We need the flexible body of a 40 mm vacuum cup that lifts firm, flat food packs. It must seal on the pack, shorten by 12 mm under vacuum, stop there with the air way still open, and spring back.

Datum: underside of the metal mount's 19.8 mm head, measured downward. The mount has a 12 mm pilot to 2 mm, a taper to a 9.5 mm stem at 3.25 mm, a 12.5 mm bead from 7.5 to 8.8 mm, and a 30° nose ending at 12 mm, 8.8 mm across. Air leaves through a 5.5 mm bore down its middle. A stiff ring, 16 mm bore with R1 edges and 19.4 mm outside, surrounds the neck from 2.5 to 5 mm.

The free lip may lie at most 32 mm down; the room is a 55 mm circle. Loads at 90% vacuum: 57 N pull, 28.5 N sideways. Packs tilt 10° and range from -40 to 200 °C. Some are unwrapped, so whatever touches them must be fit for food contact and never metal. The body is changed by hand. 20,000 a year.

Food contact at -40 to 200 °C points to silicone, here 60 Shore A, compression moulded. The 22.9 mm waist must stretch 65% over the 37.7 mm core, so the grade must resist tearing.

A 43 mm lip, thinning toward its edge, seals from 40.5 mm outward: 114 N or more at 90% vacuum. Cones of 1.2 and 1.4 mm do the folding, and a thick 46 mm band keeps the fold round. An R2 blend under the roof avoids a notch where each stroke bends the rubber.

Six studs end 12 mm above the free lip, which puts the pack 3 mm short of the metal nose. Air passes between them, and a web leaves only 1.5 mm of each free, so side load doesn't topple them.

The neck bore is 0.5 mm under stem and pilot, so it seals by itself, and a groove holds the ring. At the full 57 N, I expect only about 6 mm of stroke.

The model, in build123d:

```python
"""Bellows. As moulded, before the mount squeezes its neck. Origin in the middle of the lip's plane.

Z points up, to the underside of the mount's head at z = 27, from which the brief measures downward.
"""

from math import cos, radians, tan
from build123d import *

STROKE = 12
LIP_D = 43
LIP_EDGE = 0.7
LIP_EDGE_R = 0.3
LIP_ANGLE = 20
WAIST_R = 1
LOWER_ANGLE = 32
BAND_D = 46
BAND_Z = 8.2
BAND_H = 2.8
CONE_D = 41  # where both cones leave the band
LEDGE_R = 1.5
UPPER_ANGLE = 42
SHOULDER_D = 24.4
SHOULDER_Z = 22
SHOULDER_R = 2
COLLAR_D = 20
COLLAR_H = 2.5
COLLAR_R = 0.3
SEAL_D = 40.5  # inner edge of the lip's land
SEAL_ANGLE = 16  # of the lip's underside, so that the lip thins toward its edge
LOWER_WALL = 1.2
UPPER_WALL = 1.4
WAIST_BORE_R = 1.1
FOLD_R = 2  # backs the band, which spreads to about 48 when folded
ROOF_Z = 16.5
HINGE_R = 2  # blends the upper cone into the roof, where each stroke bends it
STUDS = 6  # the end stop; air passes between them
STUD_D = 5
STUD_CIRCLE_D = 16.4  # the studs pass the waist, and steady it once the vacuum draws it in
STUD_FREE = 1.5  # only so much stands clear of the web, so that side loads don't topple them
WEB_D = 19.6  # of the ring of rubber that ties the studs together
WEB_R = 1  # where it meets the studs
STUD_R = 0.5  # at tips and roots
NECK_GRIP = 0.5  # the bore is moulded so much under pilot and stem, and seals on them
NECK_SQUEEZE = 0.2  # between head and bead
NECK_LEAD = 0.4  # at the mouth
RING_H = 2.5
RING_BORE = 16
RING_BORE_R = 1  # leads the collar in, either way up
PILOT_D = 12  # of the mount; centres the collar
PILOT_L = 2
STEM_D = 9.5
STEM_L = 7.5  # from the head to the bead
BEAD_D = 12.5  # wetted, it goes in with about 90 N and holds a straight pull of over 120 N
BEAD_R = 0.4
NEAR = 0.01  # for picking edges and corners
BAND_TOP = BAND_Z + BAND_H
WEB_Z = STROKE + STUD_FREE
COLLAR_Z = SHOULDER_Z + RING_H
NECK_TOP = COLLAR_Z + COLLAR_H
PILOT_LEAD = (PILOT_D - STEM_D) / 2
BEAD_Z = NECK_TOP - STEM_L


def cone(r, z, angle, wall=0):
    """A cone through (r, z), as slope and height on the axis; wall lifts it by that thickness."""
    slope = tan(radians(angle))
    return slope, z - slope * r + wall / cos(radians(angle))


def meet(a, b):
    """The point (r, z) where two cones meet."""
    r = (b[1] - a[1]) / (a[0] - b[0])
    return r, a[1] + a[0] * r


def half_section(*corners):
    """A sketch to revolve about z, through corners (r, z) or (r, z, fillet radius)."""
    with BuildSketch(Plane.XZ, mode=Mode.PRIVATE) as section:
        with BuildLine():
            Polyline(*[corner[:2] for corner in corners], close=True)
        make_face()
        for r, z, radius in (corner for corner in corners if len(corner) == 3):
            fillet(section.vertices().sort_by_distance((r, z, 0))[0], radius)
    return section.sketch


def edges_at(builder, z):
    """The edges that lie level at height z."""
    return builder.edges().filter_by_position(Axis.Z, z - NEAR, z + NEAR)


def bellows_skin():
    """Lip, waist, fold band, upper cone, shoulder, ring groove and collar."""
    lip = cone(LIP_D / 2, LIP_EDGE, -LIP_ANGLE)
    lower = cone(CONE_D / 2, BAND_Z, LOWER_ANGLE)
    root_z = BAND_TOP + (CONE_D - SHOULDER_D) / 2 * tan(radians(UPPER_ANGLE))
    return half_section(
        (0, 0),
        (LIP_D / 2, 0, LIP_EDGE_R),
        (LIP_D / 2, LIP_EDGE, LIP_EDGE_R),
        (*meet(lip, lower), WAIST_R),
        (CONE_D / 2, BAND_Z, LEDGE_R),
        (BAND_D / 2, BAND_Z),
        (BAND_D / 2, BAND_TOP),
        (CONE_D / 2, BAND_TOP, LEDGE_R),
        (SHOULDER_D / 2, root_z, SHOULDER_R),
        (SHOULDER_D / 2, SHOULDER_Z),
        (RING_BORE / 2, SHOULDER_Z, RING_BORE_R),
        (RING_BORE / 2, COLLAR_Z, RING_BORE_R),
        (COLLAR_D / 2, COLLAR_Z, COLLAR_R),
        (COLLAR_D / 2, NECK_TOP, COLLAR_R),
        (0, NECK_TOP),
    )


def bellows_chamber():
    """The room under the lip, the waist and the chamber."""
    lip = cone(SEAL_D / 2, 0, -SEAL_ANGLE)
    lower = cone(CONE_D / 2, BAND_Z, LOWER_ANGLE, LOWER_WALL)
    upper = cone(CONE_D / 2, BAND_TOP, -UPPER_ANGLE, -UPPER_WALL)
    return half_section(
        (0, 0),
        (SEAL_D / 2, 0),
        (*meet(lip, lower), WAIST_BORE_R),
        (*meet(lower, upper), FOLD_R),
        (*meet(upper, cone(0, ROOF_Z, 0)), HINGE_R),
        (0, ROOF_Z),
    )


def neck_bore():
    """The bead's recess and the stepped bore, as moulded."""
    bore, mouth, seat_z = (STEM_D - NECK_GRIP) / 2, (PILOT_D - NECK_GRIP) / 2, BEAD_Z - NECK_SQUEEZE
    return half_section(
        (0, 0),
        (BEAD_D / 2, 0),
        (BEAD_D / 2, seat_z, BEAD_R),
        (bore, seat_z),
        (bore, NECK_TOP - PILOT_L - PILOT_LEAD),
        (mouth, NECK_TOP - PILOT_L),
        (mouth, NECK_TOP - NECK_LEAD),
        (mouth + NECK_LEAD, NECK_TOP),
        (0, NECK_TOP),
    )


with BuildPart() as bellows:
    revolve(bellows_skin(), Axis.Z)
    revolve(bellows_chamber(), Axis.Z, mode=Mode.SUBTRACT)
    # The studs and their web hang from the roof; the tips end one stroke above the lip.
    with BuildSketch(Plane.XY.offset(ROOF_Z)) as crown:
        Circle(WEB_D / 2)
        with PolarLocations(STUD_CIRCLE_D / 2, STUDS):
            Circle(STUD_D / 2)
        fillet([v for v in crown.vertices() if abs(v.distance_to((0, 0, 0)) - WEB_D / 2) < NEAR], WEB_R)
    extrude(amount=WEB_Z - ROOF_Z)
    fillet(edges_at(bellows, ROOF_Z).filter_by(lambda edge: not edge.is_closed), STUD_R)
    with BuildSketch(Plane.XY.offset(WEB_Z)):
        with PolarLocations(STUD_CIRCLE_D / 2, STUDS):
            Circle(STUD_D / 2)
    extrude(amount=-STUD_FREE)
    fillet(edges_at(bellows, STROKE), STUD_R)
    revolve(neck_bore(), Axis.Z, mode=Mode.SUBTRACT)

result = bellows.part
```
